Under a drone's frame hangs a cage with battery and lamp, 1.5 kg in all, or 30 N in a hard climb; this panel closes its top and passes that load to four M3 hangers at x = ±43, y = ±70 mm from the cage's centre, with y to the rear. Below it stand four M3 corner posts at x = ±46.5, y = ±77, side walls 2 mm thick at x = ±49 with 14 mm tabs at y = ±28, and a front wall at y = -61 with 8 mm tabs at x = ±38, while the battery slides out at the rear and is held down by foam pads, 10 × 40 mm, at x = ±34.5, y = 0. Leg sockets limit it to 55 mm either side of the centre, and 200 are needed a year.

Everything here lies in one plane, so the part is routed from 2 mm phenolic laminate. It is light, and needs no tool for 200 a year.

The panel is 105 × 170 mm, 2.5 mm inside the limit on each side. Each hanger stands only 7.8 mm from a corner post. A quarter of the load, 7.5 N, therefore bends the sheet by 59 N mm. Over a 10 mm strip that is about 9 MPa.

Slots 2.2 mm wide take the walls' tabs, with 0.2 mm to spare. There are none at the rear, where the battery passes.

Two windows of 58 × 54 mm save weight. They end at x = ±29, so the foam pads, which begin at 29.5, still have full sheet to stick to.

The model, in build123d:

```python
"""Cage roof."""

from build123d import *

M3_CLEAR = 3.2
PLATE_T = 2
CAGE_SIZE = (105, 170)
CAGE_CORNER = 6
CAGE_POST, CAGE_HANGER = (46.5, 77), (43, 70)  # the hangers stand beside the posts, so that the roof is bent only a little
SIDE_X = 49
FRONT_Y = -61
TAB_L = 14
TAB_PLAY = 0.2
SIDE_TABS = (-28, 28)
END_TABS = (-38, 38)
END_TAB_L = 8
ROOF_WINDOW, ROOF_WINDOW_PITCH = (58, 54, 8), 66


def four(x, y):
    return [(x, y), (-x, y), (-x, -y), (x, -y)]


def sheet(sketch, thickness=PLATE_T):
    with BuildPart() as plate:
        extrude(sketch, amount=thickness, dir=(0, 0, 1))
    return plate.part


def tab_slots(places, length, rotation=0):
    with Locations(*places):
        SlotOverall(length + PLATE_T + 2 * TAB_PLAY, PLATE_T + TAB_PLAY, rotation=rotation, mode=Mode.SUBTRACT)


def cage_plate():
    with BuildSketch() as plate:
        RectangleRounded(*CAGE_SIZE, CAGE_CORNER)
        with Locations(*four(*CAGE_POST)):
            Circle(M3_CLEAR / 2, mode=Mode.SUBTRACT)
        tab_slots([(s * SIDE_X, y) for s in (-1, 1) for y in SIDE_TABS], TAB_L, 90)
        tab_slots([(x, FRONT_Y) for x in END_TABS], END_TAB_L)
    return plate.sketch


with BuildSketch() as roof:
    add(cage_plate())
    with Locations(*four(*CAGE_HANGER)):
        Circle(M3_CLEAR / 2, mode=Mode.SUBTRACT)
    with GridLocations(0, ROOF_WINDOW_PITCH, 1, 2):
        RectangleRounded(*ROOF_WINDOW, mode=Mode.SUBTRACT)

result = sheet(roof.sketch)
```
